A 600 × 600 mm computer cabinet needs a frame that ties its four corner posts together at the top and carries the roof. Positions are from the cabinet's middle.

- Posts: 40 mm square tubes, flush with the cabinet's outer corners.
- Roof: a cap with a 15 mm rim, 600.6 mm inside, held by M4 screws at 250 mm to each side and 288 mm to front and rear. With its fans it weighs about 8.5 kg.
- Four fans hang 44 mm below the roof within the middle 260 × 260 mm. They must not reach below the posts' tops, and warm air must reach them freely.
- Door: its upper pivot, a 6 mm shoulder screw with an M5 thread, stands 249.5 mm to the right and 292 mm to the front. It pulls sideways with 20 N.
- Twenty a year, for indoor use.

The frame is a shallow tray with its middle cut out, folded from one 1.5 mm DC01 blank. One piece keeps the posts square without a jig full of loose rails.

The 510 mm square opening lets air up to the fans and leaves a 45 mm border, enough to cover the 40 mm posts for welding. The front and rear walls are 57 mm high, so fans hanging 44 mm still end 13 mm above the posts' tops.

Those two walls turn inward in 20 mm lips with 5.4 mm holes for press-in M4 nuts. The side walls are 2 mm lower, so the roof bears on the lips alone.

The pivot hole is 6.4 mm, for a press-in M5 nut. Its centre is only 8 mm from the front face, close to the bend, so it is drilled after folding; cut earlier, it could be drawn oval.

The part in build123d (millimetres):

```python
"""Top frame."""

from build123d import *

CLINCH_HOLE = {3: 4.2, 4: 5.4, 5: 6.4, 6: 8.7}
CAB = 600
CAB_T = 1.5
CAB_MID = CAB / 2
CORNER = 40
OPENING = CAB - 2 * CORNER
TOP_H, TOP_LIP = 57, 20
ROOF_SCREWS = [(x, y) for x in (-250, 250) for y in (-288, 288)]
PIVOT = (249.5, 8)
UP = (0, 0, 1)
FRONT = (0, -1, 0)
BACK = (0, 1, 0)
LEFT = (-1, 0, 0)
RIGHT = (1, 0, 0)
LOW, HIGH = (Align.CENTER, Align.CENTER, Align.MIN), (Align.CENTER, Align.CENTER, Align.MAX)


def bore(d, depth):
    Cylinder(d / 2, depth, align=HIGH, mode=Mode.SUBTRACT)


def fold(edge, length, leg, t, spread=0, angle=90):
    """Folds a leg from a sheet's edge (x outward, z through the sheet) at an inner radius of one thickness; gives the leg's far edge."""
    pivot = Axis(edge.from_local_coords((0, 0, 2 * t if angle > 0 else -t)), edge.y_dir * (-1 if angle > 0 else 1))
    root = Face.make_rect(length, t, Plane(edge.from_local_coords((0, 0, t / 2)), x_dir=edge.y_dir, z_dir=edge.x_dir))
    revolve(root, pivot, abs(angle))
    way = Axis((0, 0, 0), pivot.direction)
    bent = Plane(pivot.position + (edge.origin - pivot.position).rotate(way, abs(angle)), x_dir=edge.x_dir.rotate(way, abs(angle)), z_dir=edge.z_dir.rotate(way, abs(angle)))
    with Locations(bent):
        Box(leg, length + 2 * spread, t, align=(Align.MIN, Align.CENTER, Align.MIN))
    return Plane(bent.from_local_coords((leg, 0, 0)), x_dir=bent.x_dir, z_dir=bent.z_dir)


def rim(side, reach):
    return Plane(Vector(side) * reach, x_dir=side, z_dir=UP)


def pan(length, width, t, heights, lip=0):
    """A sheet on z = 0 with walls of these outer heights at front, back, left and right; lip turns the tops of the first two inward."""
    flat = length - 4 * t, width - 4 * t
    Box(*flat, t, align=LOW)
    for side, height in zip((FRONT, BACK, LEFT, RIGHT), heights):
        along, across = flat if side[1] else flat[::-1]
        if height:
            lipped = lip and side[1]
            top = fold(rim(side, across / 2), along, height - (4 if lipped else 2) * t, t, spread=t - 0.2)
            if lipped:
                fold(top, along, lip - 2 * t, t)


with BuildPart() as part:
    pan(CAB, CAB, CAB_T, (TOP_H, TOP_H, TOP_H - 2, TOP_H - 2), TOP_LIP)
    with BuildSketch():
        RectangleRounded(OPENING - 10, OPENING - 10, 5)
        with Locations((PIVOT[0], PIVOT[1] - CAB_MID)):
            Circle(CLINCH_HOLE[5] / 2)
    extrude(amount=CAB_T, mode=Mode.SUBTRACT)
    with Locations(*[(x, y, TOP_H) for x, y in ROOF_SCREWS]):
        bore(CLINCH_HOLE[4], CAB_T)

result = part.part
```
